The lower eye of a small suspension damper has to swing beside a steel arm, at a fixed distance from it. This part carries the eye.

- The eye is 12 mm wide with a 10.06 mm bore. Its middle plane is 24 mm from the arm's flat face.
- The arm has an M6 thread on the eye's axis. One screw, with a 12 mm washer under its head, must hold everything.
- The eye must turn freely through a few degrees when the screw is tight, with about 0.4 mm of side play.
- The damper pushes with up to 190 N, square to the screw.
- The coil spring round the damper is 26 mm across and must stay clear of the arm.
- It sits under the robot, exposed to dust and some damp.
- The yearly need is 6,000.

If the screw clamped the eye, the damper couldn't swing. So the screw clamps this spacer from end to end, and the eye turns on a step.

The step is 9.96 mm across, for 0.1 mm of play in the bore, and 12.4 mm long, for 0.4 mm beside the 12 mm eye. The washer keeps the eye on. The shoulder behind it is 17.8 mm long, which puts the eye's middle 24 mm from the arm.

The shoulder is 16 mm across. The damper tips it with 190 × 24 = 4.6 N m, which takes 4.6 / 0.008 = 0.57 kN of screw force to resist; an M6 gives several kN. Bending in the step is about 15 MPa.

A 6.5 mm hole clears the screw. It is all one turned shape, parted from bright bar of free-cutting steel, then zinc plated.

The part in CadQuery (millimetres):

```python
"""Long spacer."""

import cadquery as cq

ARM_Y = 138
SHOCK_Y = 114
SHOCK_EYE = 12
SPACER_D = 16
SPACER_BORE = 6.5
EYE_PIN_D = 10
EYE_PIN_L = SHOCK_EYE + 0.4
LONG_SPACER = ARM_Y - SHOCK_Y - SHOCK_EYE / 2 - 0.2
PIN_PLAY = 0.04

length = LONG_SPACER

bore, r, pin, end = SPACER_BORE / 2, SPACER_D / 2, (EYE_PIN_D - PIN_PLAY) / 2, length + EYE_PIN_L

result = (
    cq.Workplane("XZ")
    .polyline([(bore, 0), (r, 0), (r, length), (pin, length), (pin, end - 0.3), (pin - 0.3, end), (bore, end)])
    .close()
    .revolve(360, (0, 0), (0, 1))
)
```
